- Job: ties a plate carrier to its drive belt so that the carrier follows without slip.
- Belt: GT2, 6 mm wide, 2 mm tooth pitch, 1.38 mm thick with its 0.75 mm teeth, endless. Its back lies on the carrier plate and its teeth face up.
- Carrier plate: flat, with two M3 threads 13 mm apart, one on each side of the belt. Datum is the point midway between them.
- Room: the belt's return run passes 13.4 mm above the plate; a wall stands 12 mm behind the datum.
- Load: up to 60 N along the belt, reversing at 10 Hz while the plate is shaken.
- Dry side of a laboratory instrument, indoors.
- 1,000 a year.

Friction alone could creep under a load that reverses, so the clamp holds the belt by its teeth. Five whole grooves at 2 mm pitch share the 60 N, 12 N each. They end 1.5 mm above the plate, deeper than the belt is thick, so they have room for the teeth's full height.

The next tooth on each side lies 6 mm from the middle, under the clamp's end. The 0.65 mm channel alone would be 0.73 mm too low there for the belt with its teeth, and the clamp couldn't sit down on the plate. So two more grooves of the same size are centred on the end faces, seven in all; I count only the five whole ones for the load.

I mill it from 6061, 12 x 21 x 5 mm. A channel 6.8 mm wide and 0.65 mm deep takes the belt's back. The grooves are 1.2 mm wide with round ends, as a small end mill leaves them, and are cut from the same side as the channel. Above them 3.5 mm of metal remains.

The two 3.4 mm holes leave 1.4 mm of wall beside the channel. With a 3 mm screw head on top the clamp stands 8 mm high, clear of the return run. Its rear edge is 10.5 mm from the middle, 1.5 mm short of the wall.

The model, in CadQuery:

```python
"""Belt clamp. Its seven grooves have room for the full height of the endless belt's teeth; the face that lies on the carrier plate is z = 0."""

import cadquery as cq

SIDES = (-1, 1)
ABOVE = (True, True, False)

CLEAR_3 = 3.4
BELT_W = 6
BELT_T = 1.2  # sets the depths of the cuts; the belt is 1.38 thick over its teeth
BELT_PITCH = 2
CLAMP_H = 5
CLAMP_PITCH = 13
CLAMP_BITE = 0.55

CLAMP_L, CLAMP_WAY, TOOTH_GAP, TOOTH_DEPTH = 12, BELT_W + 0.8, 1.2, BELT_T + 0.3
CLAMP_HOLES = [(0, s * CLAMP_PITCH / 2) for s in SIDES]


def clamp_outline():
    return (
        cq.Workplane("XY")
        .box(CLAMP_L, CLAMP_PITCH + 8, CLAMP_H, centered=ABOVE)
        .edges("|Z")
        .fillet(1.5)
    )


def clamp_teeth():
    return (
        cq.Workplane("XY")
        .rarray(BELT_PITCH, 1, 7, 1)  # the outer two, centred on the end faces, clear the next tooth on each side
        .slot2D(BELT_W + 0.6, TOOTH_GAP, 90)
        .extrude(TOOTH_DEPTH)
    )


belt_way = cq.Workplane("XY").box(CLAMP_L, CLAMP_WAY, BELT_T - CLAMP_BITE, centered=ABOVE)
holes = cq.Workplane("XY").pushPoints(CLAMP_HOLES).circle(CLEAR_3 / 2).extrude(CLAMP_H)

clamp = clamp_outline().cut(belt_way).cut(clamp_teeth()).cut(holes)

result = clamp
```
